A bearing block of a rubber mill, 110 mm thick, holds a shear ring that is backed by a loose steel cup; after an overload both slide out through a hatch in either side of the block, and this piece shuts one hatch and helps to keep the cup central. Depths from the block's front face and heights from the cup's axis, which lies midway in the thickness, are: hatch 28 to 60 deep and 92 high; M5 tapped holes 21 deep, 36 above and below; cup 80 in diameter, 44 to 60 deep, in a 94 mm pocket; and two 12 mm dowels, 11 deep, 45 above and below, which must not slide out. A strap on the block starts 60 above the axis, the working force bypasses this piece, and 240 are needed a year.

Left alone, the cup would sink 7 mm in its pocket and back the shear ring off centre. I let the cover do both jobs: a flat plate outside, and a tongue folded in through the hatch.

The plate is 2 mm sheet, 108 mm high, so it laps the hatch by 8 mm above and below and stays 6 mm under the strap. Its front edge lies 12 mm deep and covers part of each dowel hole, which keeps the dowels in.

The tongue is 79 mm wide and stands 57 to 59 mm deep, beside the cup. An arc of 40.3 mm radius forks its end, and the two prongs reach 32 mm into the block. With a cover on each side, the cup has 0.3 mm of room all round in the arcs; it sinks 0.37 mm before it rests on the tips of the lower prongs, or up to 0.72 mm if the covers also drop and tilt by the play of the M5 screws in their 5.5 mm holes.

Two M5 screws hold it, so the hatch opens quickly. It is laser cut, folded once and blackened.

The part in build123d (millimetres):

```python
"""Breaker cover."""

from functools import cache
from build123d import *

FRAME_T = 110
NUT_L = 52
NUT_PIN_DEPTH = 11
BREAKER_T = 8
CUP_D = 80
BREAKER_SEAT = NUT_L + BREAKER_T  # from the block's front to the back of the cup
HATCH_R = 6
HATCH_H, HATCH_SCREWS = CUP_D + 2 * HATCH_R, [(21, -36), (21, 36)]
SHEET = 2
BEND_R = 2
CLEAR = {4: 4.5, 5: 5.5, 6: 6.6, 8: 9, 10: 11, 12: 13.5, 16: 17.5, 20: 22}
ADD, CUT = Mode.ADD, Mode.SUBTRACT
UP = (Align.CENTER, Align.CENTER, Align.MIN)
TO = {"+x": Rot(0, 90, 0), "-x": Rot(0, -90, 0), "+y": Rot(-90, 0, 0), "-y": Rot(90, 0, 0), "+z": Rot(0, 0, 0), "-z": Rot(180, 0, 0)}
ORIGIN = [(0, 0, 0)]


def on(point, way="+z", spin=0):
    """A place at point, with its z along way."""
    return Pos(*point) * TO[way] * Rot(0, 0, spin)


def span(size):
    """From and to: a pair as it is, a number about zero."""
    return sorted(size) if isinstance(size, (tuple, list)) else (-size / 2, size / 2)


def at_z(z, points):
    return [(x, y, z) for x, y in points]


def oblong(u, v, r=0):
    """The corners of a rectangle, with their radius."""
    (u0, u1), (v0, v1) = span(u), span(v)
    return [(u0, v0, r), (u1, v0, r), (u1, v1, r), (u0, v1, r)]


def outline(plane, corners):
    """A sketch through corners (u, v) or (u, v, radius)."""
    with BuildSketch(plane) as sketch:
        Polygon(*[c[:2] for c in corners], align=None)
        for u, v, r in (c for c in corners if len(c) == 3 and c[2]):
            fillet(sketch.vertices().sort_by_distance((u, v, 0))[0], r)
    return sketch.sketch


def prism(axis, corners, length, mode=ADD):
    """An outline extruded along x (corners y, z), y (x, z) or z (x, y)."""
    a, b = span(length)
    plane = {"x": Plane.YZ.offset(a), "y": Plane.XZ.offset(-b), "z": Plane.XY.offset(a)}[axis]
    extrude(outline(plane, corners), b - a, dir=plane.z_dir, mode=mode)


def boss(d, length, way="+z", points=ORIGIN, mode=ADD):
    with Locations(*[on(p, way) for p in points]):
        Cylinder(d / 2, length, align=UP, mode=mode)


def drill(d, depth, way="+z", points=ORIGIN):
    boss(d, depth, way, points, CUT)


def folded(line, t=SHEET, r=BEND_R):
    """The section of a bent sheet that lies to the left of line."""
    points = [Vector(*p) for p in line]
    normals = [Vector(a.Y - b.Y, b.X - a.X).normalized() for a, b in zip(points, points[1:])]
    right, left = [], []
    for k, p in enumerate(points):
        a, b = normals[max(k - 1, 0)], normals[min(k, len(normals) - 1)]
        q, bent, leftward = p + (a + b) * (t / (1 + a.dot(b))), 0 < k < len(normals), a.cross(b).Z > 0
        right.append((p.X, p.Y, (r + t * leftward) * bent))
        left.append((q.X, q.Y, (r + t * (not leftward)) * bent))
    return right + left[::-1]


@cache
def make_breaker_cover():
    """Shuts a hatch of the front block, whose side is z = 0; its forked tongue centres the breaker cup."""
    back, bend = BREAKER_SEAT - 1, SHEET + BEND_R
    with BuildPart() as cover:
        prism("z", oblong((NUT_PIN_DEPTH + 1, back - bend), HATCH_H + 16, 3), (0, SHEET))
        prism("y", folded([(back, -32), (back, SHEET), (back - 2 * bend, SHEET)]), CUP_D - 1)
        drill(CUP_D + 0.6, SHEET, "-x", [(back, 0, -FRAME_T / 2)])
        drill(CLEAR[5], SHEET, "+z", at_z(0, HATCH_SCREWS))
    return cover.part


result = make_breaker_cover()
```
